- Holds both bearings of a layshaft on a deck, with the shaft's gear end overhanging below, and slides to set the gear mesh.
- Datum: the deck's top face, on the shaft's axis; up is positive.
- Lower bearing 15 x 28 x 7 mm, from −6 to +1 mm, entered from below with the shaft. Upper bearing 8 x 22 x 7 mm, from 16.5 to 23.5 mm, entered from above.
- Deck: 6 mm thick, with an opening 34.2 mm wide that is 1.6 mm longer along the slide; M4 threads at ±13 mm along it and ±18 mm across.
- A setting cam pushes on an edge 19 mm from the axis, up to 3.5 mm above the deck.
- Bearing loads: 1.2 kN lower, 0.7 kN upper.
- Room: a circuit board's edge 18 mm from the axis, from 12 mm up; a lid at 27.5 mm.
- Yearly need: 60.

The shaft's pinion overhangs below, so the bearings should stand far apart and in line. One turned piece holds both. The second seat is bored in soft jaws that run true to the first.

The lower seat is 28.03 mm, because this bearing arrives already pressed on the shaft and is fixed with retaining compound. The upper seat is 22 mm. Its ledge lies 0.1 mm below the bearing, so that the two bearings can't be jammed against each other.

A 34 mm spigot guides the housing in the deck's opening, with 3 mm of wall round the lower bearing. The flange, 5 mm thick, is milled to 38 x 46 mm, which puts its edge at the cam. Four slots allow 1.6 mm of travel over the M4 screws. Above the flange the body shrinks to 30 mm and passes the board by at least 2 mm over the whole travel. Aluminium 6061-T6 is ample for these loads.

CAD program (CadQuery, mm):

```python
"""Layshaft housing. Z runs up the shaft's axis, with the deck's top face at z = 63; the housing slides along X."""

import cadquery as cq

CLEARANCE = {3: 3.4, 4: 4.5, 5: 5.5, 6: 6.6, 8: 9, 12: 13.5}
LEAD_IN = 0.5  # chamfer at every seat and spigot

DECK_LOW = 57
DECK_TOP = 63
FLANGE_TOP, TAKE_UP = 68, 1.6  # the flange's top, and how far its slots let it slide
LAY_FLANGE, LAY_SCREWS, LAY_D, LAY_TOP = (38, 46, 5), (26, 36), 34, 86.5
LAY_LOWER = (15, 28, 7)
LAY_UPPER = (8, 22, 7)
END_PLAY = 0.1
LAY_UPPER_LOW = LAY_TOP - LAY_UPPER[2]


def cylinder(radius, low, high):
    """A cylinder about Z between two heights."""
    return cq.Workplane("XY", origin=(0, 0, low)).circle(radius).extrude(high - low)


def slotted_flange(size, screws):
    """A rounded rectangular flange, slotted for setting the mesh."""
    width, length, radius = size
    return (
        cq.Workplane("XY", origin=(0, 0, DECK_TOP))
        .rect(width, length)
        .extrude(FLANGE_TOP - DECK_TOP)
        .edges("|Z")
        .fillet(radius)
        .rarray(*screws, 2, 2)
        .slot2D(TAKE_UP + CLEARANCE[4], CLEARANCE[4])
        .cutBlind(FLANGE_TOP - DECK_TOP)
    )


LAY_BORE, LAY_BOND = 19.5, 0.03  # the lower bearing's seat has play for retaining compound


def layshaft_housing():
    """The larger bearing goes in from below, with the shaft, and the smaller one from above."""
    lower, upper = (LAY_LOWER[1] + LAY_BOND) / 2, LAY_UPPER[1] / 2
    step, ledge = DECK_LOW + LAY_LOWER[2], LAY_UPPER_LOW - END_PLAY
    housing = (
        cylinder(LAY_D / 2, DECK_LOW, DECK_TOP)
        .union(slotted_flange(LAY_FLANGE, LAY_SCREWS))
        .union(cylinder(upper + 4, FLANGE_TOP, LAY_TOP))
        .cut(cylinder(LAY_BORE / 2, DECK_LOW, LAY_TOP))
        .cut(cylinder(lower, DECK_LOW, step))
        .cut(cylinder(lower - 1.5, step, step + 2))
        .cut(cylinder(upper, ledge, LAY_TOP))
    )
    return (
        housing.faces("<Z").edges().chamfer(LEAD_IN)
        .faces(">Z").edges(cq.selectors.RadiusNthSelector(0)).chamfer(LEAD_IN)
        .faces(">Z").edges(cq.selectors.RadiusNthSelector(-1)).chamfer(1)
    )


result = layshaft_housing()
```
